- Holds the idler sprocket at the far end of the chain that fetches a crash sled back.
- Datum: foundation z = 0 and the chain's middle plane.
- The sprocket's axle is level, at z = 245. Its bearing has a bore of 20, is held by an M20 x 75 screw, and must seat on a face 30 beside the chain's plane. The screw passes 42 of bearing first.
- The post stands on a steel foot, 20 thick, that slides to tension the chain.
- If the chain jams, the drive can pull each of its two strands with 23.6 kN, so 47 kN along the track.
- Hall floor at z = 400; nothing may stand above it.
- Dry pit, little access. Four a year.

A jammed chain sets the size. It pulls with 47 kN at 225 above the foot, which is 10.6 kN m. A solid 80 mm square bar sees 124 MPa from that, well within S235. The pull also acts to one side of the post and twists it, which a solid square bears easily.

Solid bar has a second use: the axle screw needs thread. After the bearing, 33 mm of it is left, and the M20 hole is tapped 45 deep straight into the side. A tube would need a welded-in boss.

The bar is sawn 275 long, so it ends 50 above the axle, at z = 295, below the floor. One drilled and tapped hole is all the other work. The lower end is welded to the foot, which does the adjusting.

CAD program (build123d, mm):

```python
"""Idler post. The origin is the middle of its lower end, 20 above the foundation and 70 beside the chain's middle plane, which lies toward -x."""

from functools import cache
from build123d import *

X = Vector(1, 0, 0)
CHAIN_Z = 245
IDLER_POST = dict(w=80, h=80)
IDLER_FOOT_T = 20
S235 = "mild steel S235"
GREY = "#55585c paint"
PIECES, MAKERS = {}, {}


def made(name, material, finish, **more):
    """Lists a piece that the shop makes."""
    return listed(name, {"folder": name.lower().replace(" ", "_"), "material": material, "finish": finish, **more})


def listed(name, entry):
    def enter(maker):
        PIECES[name], MAKERS[name] = entry, cache(maker)
        return MAKERS[name]

    return enter


UPRIGHT = (Align.CENTER, Align.CENTER, Align.MIN)


def boss(points, way, d, length, mode=Mode.ADD):
    with Locations(*[Plane(p, z_dir=way).location for p in points]):
        Cylinder(d / 2, length, align=UPRIGHT, mode=mode)


def drill(points, way, d, depth):
    boss(points, way, d, depth, Mode.SUBTRACT)


def stock(size):
    """The section of a bar (w, h or d) or, with a wall, of a tube."""
    wall = size.get("wall")
    with BuildSketch() as section:
        if "d" in size:
            Circle(size["d"] / 2)
            if wall:
                Circle(size["d"] / 2 - wall, mode=Mode.SUBTRACT)
        elif wall:
            RectangleRounded(size["w"], size["h"], size["r"])
            if size["r"] > wall:
                RectangleRounded(size["w"] - 2 * wall, size["h"] - 2 * wall, size["r"] - wall, mode=Mode.SUBTRACT)
            else:
                Rectangle(size["w"] - 2 * wall, size["h"] - 2 * wall, mode=Mode.SUBTRACT)
        else:
            Rectangle(size["w"], size["h"])
    return section.sketch


@made("Idler post", S235, GREY)
def make_idler_post():
    with BuildPart() as post:
        extrude(stock(IDLER_POST), CHAIN_Z + 50 - IDLER_FOOT_T)
        drill([(-IDLER_POST["w"] / 2, 0, CHAIN_Z - IDLER_FOOT_T)], X, 20, 45)
    return post.part


result = make_idler_post()
```
